Close the open end of a small air cylinder in a robot tool changer. The cap drops into a mouth 35 mm in diameter, above a shoulder that narrows to 33 mm. A 1.5 mm internal circlip holds it in; the clip's underside is 4.7 mm above the shoulder.

Air at up to 7 bar acts on the inner face. When the latch closes with no tool on, the piston also stops against this face, with 539 N on a pad 14 mm across in the middle. The joint to the mouth must be airtight, and the mouth has a 1 mm lead-in for a seal. The clip's groove, which a seal passes on its way in, has another on its lower edge, so the plain 35 mm bore ends 3.6 mm above the shoulder. The outer face lies under a flat plate and sees oil mist. The fitter presses the cap in by hand. We build 500 cylinders a year.

Air pushes the cap against the circlip with 962 mm² × 0.7 MPa = 673 N. Held at its rim, a 4.5 mm disc sees about 1.24 × 0.7 × (17.5 / 4.5)² = 13 MPa from that, and about 1.05 × 539 / 4.5² = 28 MPa from the piston's push in the middle, so strength doesn't set the thickness. The seal's groove does: it is 2.1 mm wide and leaves 1.2 mm of rim on each side. The disc then has 0.2 mm of free height between shoulder and clip, so the clip can snap in.

A 32 × 1.5 mm O-ring sits in the groove, whose floor is 32.6 mm across. That squeezes the cord by 20 %. The cap is 34.9 mm across and has 0.3 mm chamfers on both edges, so it starts easily and can go in either way up.

Plain 6061-T6 is enough at this stress. The cap is turned, grooved and parted off from bar, faced, and anodised against the oil mist. It needs no screws or holes.

CAD program (FreeCAD, mm):

```python
"""Cylinder cap."""

import FreeCAD as App
import Part
from FreeCAD import Vector

EDGE = 0.3  # edge breaks and lead-ins
RUN_PLAY = 0.1
MOUTH_D = 35
CAP_RING = (32, 1.5, 32.6, 2.1)
CAP_T = 4.5

CAP_R = (MOUTH_D - RUN_PLAY) / 2

cap = Part.makeCylinder(CAP_R, CAP_T)
rims = [e for e in cap.Edges if isinstance(e.Curve, Part.Circle)]
cap = cap.makeChamfer(EDGE, rims)

groove_base = Vector(0, 0, (CAP_T - CAP_RING[3]) / 2)
groove = Part.makeCylinder(MOUTH_D, CAP_RING[3], groove_base).cut(
    Part.makeCylinder(CAP_RING[2] / 2, CAP_RING[3], groove_base)
)
cap = cap.cut(groove)

result = cap
Part.show(result)
```
